Three cable looms are soldered to sockets in the end wall of our rotary table's motor cover. A careless tug, say 50 N, must never reach the solder, and the looms must stay apart. Datum: midway between two M4 threads, 26 apart, in bosses on the cover's floor. Their seats are spot faces, 12 across and 2 deep, that look toward the cover's mouth. The bosses rise 5 above the datum behind their seats. The looms run 12 above it, one in the middle and one 26 to each side, and their solder cups end 58 further in. Two of them have a crimp splice that needs 24 between its ties. We use nylon ties 3.6 wide. It is warm in there, a little damp, and the wires have thin PTFE insulation. Only 40 a year.

With 40 a year and a light pull, a folded sheet is the cheapest stiff shape. I cut it by laser from DC01, 1.52 thick, and fold it once.

The shelf is 66 wide and 47 deep. Its top lies 9 above the screws, so a loom rests on it at about its natural height. Its underside clears the bosses by 2.5. The foot ends in two round lobes, 11 across, that drop into the spot faces.

Each tie gets a pair of slots, 6 × 2 and 7 apart. There are two pairs to a loom, and both ties must share the pull, since PTFE is slippery. Drawn to 60 N, a tie presses the loom onto the shelf with 120 N. With a friction of 0.1 above and below, that holds 24 N, and two ties hold 48 N, which falls short of the 50 N. So self-fusing silicone tape must be wound between and round the wires under both ties, and one loom of each kind pulled with 50 N before the first cover is closed. On the two spliced looms they are 24 apart. The first row stands about 18 before the solder cups, which leaves slack there.

Free corners are R3. The plate is tumbled, so that no edge cuts a wire, then zinc-plated.

The part in OpenSCAD (millimetres):

```openscad
// Tie plate. Takes the pull of the three looms off the sockets' solder cups, and keeps them apart.
// Drawn upside down: the shelf's top is z = 0, and the foot, which points down in the cover, points up.
// x runs from the foot's outer face toward the sockets. The brief's datum, on the seats, lies at [1.52, 0, 9].

$fn = 96;

CLEAR_M4 = 4.5;
EDGE = 0.5;
GASKET_SEATED = 0.4;
HOUSING_X1 = 316;
CASE_T = 50;
CASE_X1 = HOUSING_X1 + CASE_T;
HOOD_X0 = CASE_X1 + GASKET_SEATED;
ENCODER_SOCKET = 50;
CLAMP_SOCKET = 76;
POWER_SOCKET = 102;
BOSS_SPOT_D = 12;
BOSS_SPOT_DEPTH = 2;
SHEET_T = 1.52;
BEND_R = 1.6;
SHEET_CORNER_R = 3;
BEND_OUT = BEND_R + SHEET_T;
// a pair for each tie 3.6 wide, of heat-stabilised nylon
TIE_SLOT_L = 6;
TIE_SLOT_W = 2;
TIE_SLOT_SPAN = 7;
TIE_BOSS_X = 14;
TIE_SCREW_SPAN = 26;
TIE_SCREW_Z = 16;
TIE_PLATE_X = HOOD_X0 + TIE_BOSS_X + BOSS_SPOT_DEPTH - SHEET_T;
TIE_PLATE_Z = 25;
TIE_PLATE_L = 47;
TIE_PLATE_W = 66;
TIE_PLATE_H = 8;
SOCKET_TIE_X = 422;
LOOP_TIE_X = 398;
SPLICE_X = (SOCKET_TIE_X + LOOP_TIE_X) / 2;
TIES = [
    [ENCODER_SOCKET, [SOCKET_TIE_X, SPLICE_X]],
    [CLAMP_SOCKET, [SOCKET_TIE_X, LOOP_TIE_X]],
    [POWER_SOCKET, [SOCKET_TIE_X, LOOP_TIE_X]]
];
eps = 0.01;

// The flat beyond a bend, along x from the outside of the other leg.
// It runs into the bend by eps.
module leg(reach, width) {
    intersection() {
        offset(r = SHEET_CORNER_R)
            offset(delta = -SHEET_CORNER_R)
                translate([0, -width / 2]) square([reach, width]);
        translate([BEND_OUT - eps, -width / 2]) square([reach, width]);
    }
}

// On both sides of a loom that runs along x.
module tie_slots() {
    for (side = [-1, 1])
        hull()
            for (end = [-1, 1])
                translate([end * (TIE_SLOT_L - TIE_SLOT_W) / 2, side * TIE_SLOT_SPAN / 2])
                    circle(d = TIE_SLOT_W);
}

// A sheet with a flange folded square upward: the first child is the base, the second the flange.
module folded(width) {
    linear_extrude(SHEET_T) children(0);

    translate([BEND_OUT, 0, BEND_OUT])
        rotate([90, 0, 0])
            linear_extrude(width, center = true)
                intersection() {
                    difference() {
                        circle(BEND_OUT);
                        circle(BEND_R);
                    }
                    translate([-BEND_OUT, -BEND_OUT]) square(BEND_OUT);
                }

    translate([SHEET_T, 0, 0])
        rotate([0, -90, 0])
            linear_extrude(SHEET_T) children(1);
}

module shelf() {
    difference() {
        leg(TIE_PLATE_L, TIE_PLATE_W);
        for (row = TIES, x = row[1])
            translate([x - TIE_PLATE_X, CLAMP_SOCKET - row[0]]) tie_slots();
    }
}

// The foot, whose lobes sit in the spot faces of the cover's bosses.
module foot() {
    module at_screws() {
        for (side = [-1, 1])
            translate([TIE_PLATE_Z - TIE_SCREW_Z, side * TIE_SCREW_SPAN / 2]) children();
    }

    difference() {
        union() {
            leg(TIE_PLATE_H, TIE_PLATE_W);
            at_screws() circle(BOSS_SPOT_D / 2 - EDGE);
        }
        at_screws() circle(d = CLEAR_M4);
    }
}

folded(TIE_PLATE_W) {
    shelf();
    foot();
}
```
